The board behind the robot's button needs a watertight shell from below. Origin: centreline, y rearward, z = 0 on the deck's sealing rib, a round-ended loop 35 × 107 mm centred on y 9. The seal is a 2 mm cord. Bosses for 2.9 mm screws, which end level with the rib: (±23.5,−27), (±23.5,9), (±23.5,45).

Inside, the board's underside is at z −7.8, and the heads of its screws, at (±8.5,−9) and (0,33), hang to z −10.2. Plugs at (0,−2.5) and (5,3.4) hang to z −15.8, and leads from a socket at (0,12) need room to about z −22.

Outside, the shell passes a 35.4 × 107.4 opening in the deck's floor, from z −10.6 down to −13, and below that one of 25 × 32 centred on the origin. Further down it is free.

A 5 mm cable leaves downward at (0,−2.5). Its plug, 13.7 × 3.5, must pass; an 18 mm rubber grommet, 7 long, then seals it. Outside pressure 0.2 bar. 30,000 a year.

Only the plugs and leads need depth, so the shell is a shallow tray with a sump of 24 × 31 mm that drops through the smaller opening. It is moulded in PC-ABS, stiff enough to hold a seal between screws. The tray's 2 mm floor spans 30 mm and sees 0.75 × 0.02 × 30² / 2² = 3.4 MPa.

The rim has a groove 2.6 wide and 1.5 deep, which squeezes the cord by a quarter. Six ears carry the screws outside the seal, so no screw hole can leak.

Under the sump a neck takes the grommet in a 16.5 mm bore, which squeezes it onto the cable. The throat above is 14.8 mm: the plug's diagonal is 14.1, so it passes, while the grommet stops there. The bore opens outward, and water pressure pushes the grommet further in.

The part in FreeCAD (millimetres):

```python
"""Control pod. Its sealing face is at z = 183 here, which is z = 0 in the brief."""

import math
import FreeCAD as App
import Part
from FreeCAD import Vector


def tan(degrees):
    return math.tan(math.radians(degrees))


def both(x, y):
    return [(x, y), (-x, y)]


DRAFT = 1
COVE = 1.2
CLEAR = 3.3
BUTTON_Y = -27
POD_R, POD_ENDS = 17.5, (BUTTON_Y, 45)  # the seal's centre line
POD_Z = 183
POD_FLOOR_Z = 170.5
POD_WALL = 2.3
POD_RIM = 3
POD_GROOVE = (2.6, 1.5)
POD_SCREWS = [place for y in (BUTTON_Y, 9, 45) for place in both(23.5, y)]
SUMP, SUMP_Z, SUMP_WALL = (24, 31), 158, 2  # room for the plugs and the jack's leads
NECK, NECK_BORE, NECK_THROAT, NECK_Y, NECK_END_Z = 20.5, 16.5, 14.8, -2.5, 150


def post(d, z0, z1, draft=DRAFT, at=(0, 0)):
    """A round boss or hole from z0 to z1: d across at z0, and narrower toward z1 by its draft."""
    high = abs(z1 - z0)
    base, way = Vector(at[0], at[1], z0), Vector(0, 0, z1 - z0)
    if draft:
        return Part.makeCone(d / 2, d / 2 - high * tan(draft), high, base, way)
    return Part.makeCylinder(d / 2, high, base, way)


def outline(width, length, radius, inset, z):
    """The wire at height z round a rectangle with round corners; moved inward by inset."""
    x, y, r = width / 2 - inset, length / 2 - inset, radius - inset
    k = r * (1 - math.sqrt(0.5))
    corners = [
        ((x, y - r), (x - k, y - k), (x - r, y)),
        ((r - x, y), (k - x, y - k), (-x, y - r)),
        ((-x, r - y), (k - x, k - y), (r - x, -y)),
        ((x - r, -y), (x - k, k - y), (x, r - y)),
    ]
    corners = [[Vector(px, py, z) for px, py in corner] for corner in corners]
    edges = []
    for n, (start, mid, end) in enumerate(corners):
        edges.append(Part.LineSegment(corners[n - 1][2], start).toShape())
        edges.append(Part.Arc(start, mid, end).toShape())
    return Part.Wire(edges)


def tier(size, *levels, at=(0, 0)):
    """An outline carried through levels (z, inset), straight from each to the next."""
    solid = Part.makeLoft([outline(*size, inset, z) for z, inset in levels], True, True)
    return solid.translated(Vector(at[0], at[1], 0))


def block(width, length, z0, z1, radius, draft=DRAFT, at=(0, 0)):
    """A rib, pad or pocket from z0 to z1: width by length at z0, and narrower toward z1 by its draft."""
    return tier((width, length, radius), (z0, 0), (z1, abs(z1 - z0) * tan(draft)), at=at)


def bottom_edges(shape):
    low = shape.BoundBox.ZMin
    return [e for e in shape.Edges if e.CenterOfMass.z < low + 0.01]


def edges_within(shape, z, width, length, y=0):
    """The edges at height z that lie within width by length round (0, y)."""
    found = []
    for e in shape.Edges:
        box = e.BoundBox
        if abs(box.ZMin - z) > 0.01 or abs(box.ZMax - z) > 0.01:
            continue
        if max(box.XMax, -box.XMin) < width / 2 + 0.5 and max(box.YMax - y, y - box.YMin) < length / 2 + 0.5:
            found.append(e)
    return found


POD_Y, POD_LENGTH = sum(POD_ENDS) / 2, POD_ENDS[1] - POD_ENDS[0] + 2 * POD_R
POD = (2 * POD_R, POD_LENGTH, POD_R - 0.5)
POD_AT = (0, POD_Y)


def groove(size, inset, z, section, at=(0, 0)):
    """A seal's groove (width, depth) along an outline, down from z."""
    half, low = section[0] / 2, z - section[1]
    outer, inner = [tier(size, (low, inset + way * half), (z, inset + way * half), at=at) for way in (-1, 1)]
    return outer.cut(inner)


rim_z, floor = POD_Z - POD_RIM, POD_FLOOR_Z + 2

pod = tier(POD, (POD_FLOOR_Z, 0.3), (rim_z, 0), at=POD_AT)
pod = pod.makeFillet(COVE + SUMP_WALL, bottom_edges(pod))
pod = pod.fuse(tier(POD, (rim_z, -2.4), (POD_Z, -2.5), at=POD_AT))
pod = pod.fuse(block(*SUMP, POD_FLOOR_Z, SUMP_Z, 5)).removeSplitter()
pod = pod.makeFillet(
    COVE,
    edges_within(pod, rim_z, 2 * POD_R, POD_LENGTH, POD_Y) + edges_within(pod, POD_FLOOR_Z, *SUMP),
)
pod = pod.fuse(post(NECK, SUMP_Z, NECK_END_Z, at=(0, NECK_Y))).removeSplitter()
pod = pod.makeFillet(COVE, edges_within(pod, SUMP_Z, NECK, NECK, NECK_Y))
for x, y in POD_SCREWS:
    pod = pod.fuse(block(11, 8, POD_Z, rim_z, 3.5, 2, at=(math.copysign(abs(x) - 1.5, x), y)))
pod = pod.removeSplitter()

room_sump = [size - 2 * SUMP_WALL for size in SUMP]
room = tier(POD, (floor, POD_WALL + 0.2), (POD_Z, POD_WALL), at=POD_AT)
room = room.makeFillet(COVE, bottom_edges(room))
well = block(*room_sump, floor, SUMP_Z + SUMP_WALL, 5 - SUMP_WALL)
well = well.makeFillet(COVE, bottom_edges(well))
room = room.fuse(well).removeSplitter()
room = room.makeFillet(COVE + SUMP_WALL, edges_within(room, floor, *room_sump))
pod = pod.cut(room)

pod = pod.cut(groove(POD, 0, POD_Z, POD_GROOVE, at=POD_AT))
pod = pod.cut(post(NECK_BORE, SUMP_Z, NECK_END_Z, -0.55, at=(0, NECK_Y)))
pod = pod.cut(post(NECK_BORE + 1.2, NECK_END_Z, NECK_END_Z + 1.2, 30, at=(0, NECK_Y)))
pod = pod.cut(post(NECK_THROAT, SUMP_Z, SUMP_Z + SUMP_WALL, 0, at=(0, NECK_Y)))
for place in POD_SCREWS:
    pod = pod.cut(post(CLEAR, rim_z, POD_Z, 0, at=place))

result = pod.removeSplitter()
Part.show(result)
```
